Two parallel beams form the backbone of a crane-hung vacuum lifter for roof panels. Positions are measured from the beam's middle.
- A zinc-coated, welded 50 x 50 mm steel tube slides into each end. It sits 700 mm deep when fully out and 400 mm deeper when pushed in.
- A level 16 mm pin at 1,320 mm on each side locks it, through a 17.5 mm hole in the sliding tube. The pin goes in by hand and must not carry the tube's weight.
- Sling lugs are welded on top; their feet reach out to 1,342 mm.
- With the tubes pushed in, the crossbars they carry begin at 1,460 mm.
- Stirrups 62 mm wide inside pass round the beam at 640 mm and are welded to it.
- Hose guides, 18 mm tubes, are welded along the side that faces the other beam, from 720 to 1,345 mm.
- Bending moment 0.8 kN m in use, 1.5 kN m at proof load.
- Outdoors all year.
- 80 a year.

The beam is a straight guide and a bending member in one, so I saw it from square tube and drill it. A 60 x 60 x 3 section fits the stirrups and leaves a 54 mm bore: 2 mm a side round the sliding tube, for its weld seam, the zinc and both tolerances. With about 11.7 cm³, 1.5 kN m gives 128 MPa, well inside S355.

At 2,700 mm long it ends 8 mm past the lugs' feet and 110 mm short of the crossbars. That leaves 20 mm of wall beyond each pin hole.

The pin holes are 20 mm. The loaded tube sinks 2 mm in the bore, and (20 - 16)/2 = 2 mm lets the pin sink with it, so the tube rests on the beam and the pin stays free. The holes are at mid-height of the side walls, where bending stress is lowest. Hot-dip zinc follows once the lugs, stirrups and hose guides are welded on.

The part in FreeCAD (millimetres):

```python
"""Main beam."""

import FreeCAD as App
import Part
from FreeCAD import Vector

MAIN, MAIN_L = 60, 2700
MAIN_WALL = 3  # its bore clears the extension by 2 a side, for the weld seam, the zinc and both tubes' tolerances
PIN_Y = 1320
MAIN_HOLE = 20
X = Vector(1, 0, 0)


def rounded_bar(side, radius, length):
    """A square bar with rounded corners, centred on the origin and lying along Y."""
    bar = Part.makeBox(side, length, side, Vector(-side / 2, -length / 2, -side / 2))
    corners = [e for e in bar.Edges if abs(e.Vertexes[0].Y - e.Vertexes[1].Y) > length / 2]
    return bar.makeFillet(radius, corners)


def tube(side, wall, length):
    """Cold-formed square tube to EN 10219, lying along Y."""
    return rounded_bar(side, 2 * wall, length).cut(rounded_bar(side - 2 * wall, wall, length))


def hole(at, along, d, depth):
    """A drilled hole."""
    return Part.makeCylinder(d / 2, depth, at, along)


MAIN_HOLES = [hole(Vector(-MAIN / 2 - 1, y, 0), X, MAIN_HOLE, MAIN + 2) for y in (-PIN_Y, PIN_Y)]

beam = tube(MAIN, MAIN_WALL, MAIN_L).cut(MAIN_HOLES)

result = beam
Part.show(result)
```
